- Forms the eye at each end of a robot's carbon rod.
- Datum: centre of the eye, pin axis x, rod along z.
- Rod tube: 16 mm outside, 14 mm bore, bonded on; it starts at z 41.
- Pin: 6 mm, in a needle bearing 10 mm outside and 9 long, pressed into the eye.
- Fork: slot 12.3 mm wide, with a 15 x 1 mm plastic washer on each side of the eye and 0.3 mm of end play.
- The slot's floor is 10.5 mm from the pin on the side of the twin rod. From z ±6.3 it slopes away, parallel to a rod swung 52° and 1.5 mm from the pin's axis. The rod must swing that far.
- 650 N along the rod, reversing; low mass.
- 1,800 a year.

The fork fixes the eye: 12.3 - 2 x 1 - 0.3 = 10 mm thick. Its 9.5 mm radius passes the slot's floor with 1 mm to spare, but the corner under the scallop, 8 mm out and 6.5 mm up, stands √(8² + 6.5²) = 10.3 mm from the pin. As drawn, it passes with only 0.2 mm, which ordinary tolerances can use up. Break that corner by 0.5 mm in milling: it then stands 10 mm from the pin and clears by 0.5 mm. The bearing's seat is 9.98 mm, the press that a drawn cup needs in light alloy.

To swing 52° toward its twin, the rod end must not reach more than 1.5 mm past its axis on that side. A scallop cuts the neck to that line. The neck keeps 89 mm², with its centre 3 mm off the line of force. Tension and bending together give about 650 / 89 + 650 x 3 x 4.5 / 600 = 22 MPa.

The spigot is 25 mm long and 13.8 mm across, for 0.1 mm of glue all round. The bond sees 650 / (π x 13.8 x 25) = 0.6 MPa. A 10 mm bore lightens it.

I turn the piece from 7075 bar, then mill flats, eye and scallop.

The model, in CadQuery:

```python
"""Rod end. Origin in the middle of the eye, whose axis is x; the spigot points to +z."""

import cadquery as cq

LEAD, FINE_LEAD = 0.5, 0.3  # lead-in chamfers
GLUE_GAP = 0.2  # on the diameter
NEEDLES = (6, 10, 9)
CUP_SEAT_D = NEEDLES[1] - 0.02  # 10 R7, as light alloy needs
ROD_D, ROD_BORE, ROD_END_L, ROD_SPIGOT_L, ROD_SPIGOT_BORE = 16, 14, 41, 25, 10
EYE_R, EYE_T, EYE_BACK = 9.5, 10, 8.5
EYE_FLAT_L, EYE_FLAT_R = 33, 3
NECK, NECK_START, NECK_R, NECK_END, NECK_SWEEP_R = 1.5, 6.5, 3.2, 24, 12


def rod_spigot_profile():
    d, end = ROD_BORE - GLUE_GAP, ROD_END_L + ROD_SPIGOT_L
    return [(ROD_D, ROD_END_L), (d, ROD_END_L), (d, end - LEAD), (d - 2 * LEAD, end)]


def neck_relief():
    """The scallop that lets the rod swing toward its twin."""
    far = ROD_D + NECK_SWEEP_R
    return (
        cq.Workplane("YZ")
        .moveTo(-far, NECK_START)
        .lineTo(-NECK - NECK_R, NECK_START)
        .tangentArcPoint((-NECK, NECK_START + NECK_R), relative=False)
        .lineTo(-NECK, NECK_END)
        .tangentArcPoint((-NECK - NECK_SWEEP_R, NECK_END + NECK_SWEEP_R), relative=False)
        .lineTo(-far, NECK_END + NECK_SWEEP_R)
        .close()
        .extrude(ROD_D, both=True)
    )


def eye_flat(side):
    x = side * EYE_T / 2
    return (
        cq.Workplane("XZ")
        .moveTo(x, -2 * EYE_R)
        .lineTo(x, EYE_FLAT_L - EYE_FLAT_R)
        .tangentArcPoint((x + side * EYE_FLAT_R, EYE_FLAT_L), relative=False)
        .lineTo(side * ROD_D, EYE_FLAT_L)
        .lineTo(side * ROD_D, -2 * EYE_R)
        .close()
        .extrude(ROD_D, both=True)
    )


end = ROD_END_L + ROD_SPIGOT_L
half_section = [(d / 2, z) for d, z in [(0, 0), (ROD_D, 0), *rod_spigot_profile(), (0, end)]]
eye_back = cq.Workplane("XZ", origin=(0, EYE_BACK, 0)).rect(4 * EYE_R, 4 * EYE_R).extrude(-EYE_R)

rod_end = (
    cq.Workplane("XZ")
    .polyline(half_section)
    .close()
    .revolve(360, (0, 0, 0), (0, 1, 0))
    .union(cq.Workplane("XY").sphere(EYE_R))
    .cut(eye_flat(1))
    .cut(eye_flat(-1))
    .cut(neck_relief())
    .cut(eye_back)
)
for side in (1, -1):
    mouth = cq.Plane(origin=(side * EYE_T / 2, 0, 0), xDir=(0, 1, 0), normal=(side, 0, 0))
    rod_end = rod_end.copyWorkplane(cq.Workplane(mouth)).cskHole(
        CUP_SEAT_D, CUP_SEAT_D + 2 * FINE_LEAD, 90, depth=EYE_T
    )

result = rod_end.copyWorkplane(cq.Workplane("XY", origin=(0, 0, end))).hole(ROD_SPIGOT_BORE, ROD_SPIGOT_L)
```
